The motor beside each leg needs a cover against knocks and fingers. You design the half on the +y side; a mirrored half meets it at y 0 and the two become one piece.

Datum: barrel axis, belt case's lower face z 0, motor toward +x.

- Barrel: 135 mm round.
- Case: 135 mm wide, top at z 90, end face at x 250.
- Motor: 130 mm square, axis at x 168, top at z 414.
- Motor plate on the case: side face at y 67.5, with M5 threads at x 138 and 198, z 96. Plate and motor slide 3 mm each way along x to fit and tighten the belt; the places given are those with the belt tight.
- Cables: up to 14 mm thick, running down at x 261.5 from sockets at z 320, which stand out to x 271.5, to a clamp that stands out to x 271 beside the case's end. They should be covered too.

No load beyond a hand leaning on it. Sixty a year.

Thin DC01 sheet, 1.5 mm, is stiff enough once it is bent, so the half is laser-cut and gets two bends of 4 mm inside radius: one turns in half the back, the other half the top. Both flanges stop just short of the middle, leaving a 0.1 mm seam to weld.

The side lies flat on the motor plate at y 67.5 and is held there by two screws. Its lower edge overlaps the case's top by 2 mm. From x 235 outward it drops to z −5, so that cables and clamp beside the case's end are hidden as well. The back's inner face is at x 273.5, which leaves 2.5 mm to the clamp and 2 mm to the sockets. The hood comes off before the plate is slid in for a new belt: 3 mm further in, its back would run 0.5 mm into the clamp.

The top is at z 460, 46 mm above the motor. It is cut out to a 70.5 mm radius round the barrel, a 3 mm gap.

The part in build123d (millimetres):

```python
"""Left hood half. One side of the motor hood with half of its back and top; the halves are welded down the middle. z 0 lies 100 mm below the belt case's lower face."""

import math
from build123d import *

HIGH = (Align.CENTER, Align.CENTER, Align.MAX)
CUT = Mode.SUBTRACT
CLEAR = {3: 3.4, 4: 4.5, 5: 5.5, 6: 6.6, 8: 9, 10: 11, 12: 13.5, 16: 17.5, 20: 22}  # ISO 273 medium


def sin(degrees):
    return math.sin(math.radians(degrees))


def cos(degrees):
    return math.cos(math.radians(degrees))


def strip(start, heading, thick, runs):
    """The section of bent sheet along its middle line. A run is a flat length, or a bend (degrees to the left, inside radius)."""
    at, edges = Vector(*start), []
    way = lambda angle: Vector(cos(angle), sin(angle))
    across = lambda: Edge.make_line(at + way(heading + 90) * thick / 2, at - way(heading + 90) * thick / 2)
    edges.append(across())
    for run in runs:
        if isinstance(run, tuple):
            angle, radius = run[0], run[1] + thick / 2
            out = heading - math.copysign(90, angle)
            centre = at - way(out) * radius
            edges += [Edge.make_three_point_arc(*(centre + way(out + angle * k / 2) * (radius + s * thick / 2) for k in range(3))) for s in (1, -1)]
            at, heading = centre + way(out + angle) * radius, heading + angle
        else:
            edges += [Edge.make_line(p, p + way(heading) * run) for p in (at + way(heading + s) * thick / 2 for s in (90, -90))]
            at += way(heading) * run
    return Face(Wire(edges + [across()]))


BELT_PITCH = 8
BELT_TEETH = 70
PULLEY_TEETH = 28
MOTOR_X = (BELT_TEETH - PULLEY_TEETH) * BELT_PITCH / 2
HOOD_T, HOOD_BEND, HOOD_W, HOOD_IN, HOOD_OUT, HOOD_TONGUE = 1.5, 4, 69, 30, 275, 235
HOOD_FOOT, HOOD_HEM, HOOD_TOP, HOOD_CLEAR, HOOD_SEAM = 95, 188, 560, 70.5, 0.1
HOOD_SCREWS, HOOD_SCREW_Z = (MOTOR_X - 30, MOTOR_X + 30), 196
HOOD_KNEE = HOOD_BEND + HOOD_T
HOOD_FLANGE = HOOD_W - HOOD_KNEE - HOOD_SEAM / 2
side = 1

y, back, top = HOOD_W - HOOD_T / 2, HOOD_OUT - HOOD_KNEE, HOOD_TOP - HOOD_KNEE
with BuildPart() as hood:
    with BuildSketch(Plane.XZ.offset(-HOOD_W)):
        Polygon((HOOD_IN, HOOD_HEM), (HOOD_TONGUE, HOOD_HEM), (HOOD_TONGUE, HOOD_FOOT), (back, HOOD_FOOT), (back, top), (HOOD_IN, top), align=None)
        with Locations(*[(x, HOOD_SCREW_Z) for x in HOOD_SCREWS]):
            Circle(CLEAR[5] / 2, mode=CUT)
    extrude(amount=HOOD_T)
    extrude(Plane.XY.offset(HOOD_FOOT) * strip((back, y), 0, HOOD_T, [(-90, HOOD_BEND), HOOD_FLANGE]), amount=top - HOOD_FOOT, dir=(0, 0, 1))
    extrude(Plane.YZ.offset(HOOD_IN) * strip((y, top), 90, HOOD_T, [(90, HOOD_BEND), HOOD_FLANGE]), amount=back - HOOD_IN, dir=(1, 0, 0))
    lap = HOOD_BEND - HOOD_SEAM
    with Locations((HOOD_OUT - HOOD_T, HOOD_SEAM / 2, top)):
        Box(HOOD_T, HOOD_FLANGE, lap, align=Align.MIN)
    with Locations((back, HOOD_SEAM / 2, HOOD_TOP - HOOD_T)):
        Box(lap, HOOD_FLANGE, HOOD_T, align=Align.MIN)
    with Locations((0, 0, HOOD_TOP)):
        Cylinder(HOOD_CLEAR, HOOD_T, align=HIGH, mode=CUT)
    if side < 0:
        mirror(about=Plane.XZ, mode=Mode.REPLACE)

result = hood.part
```
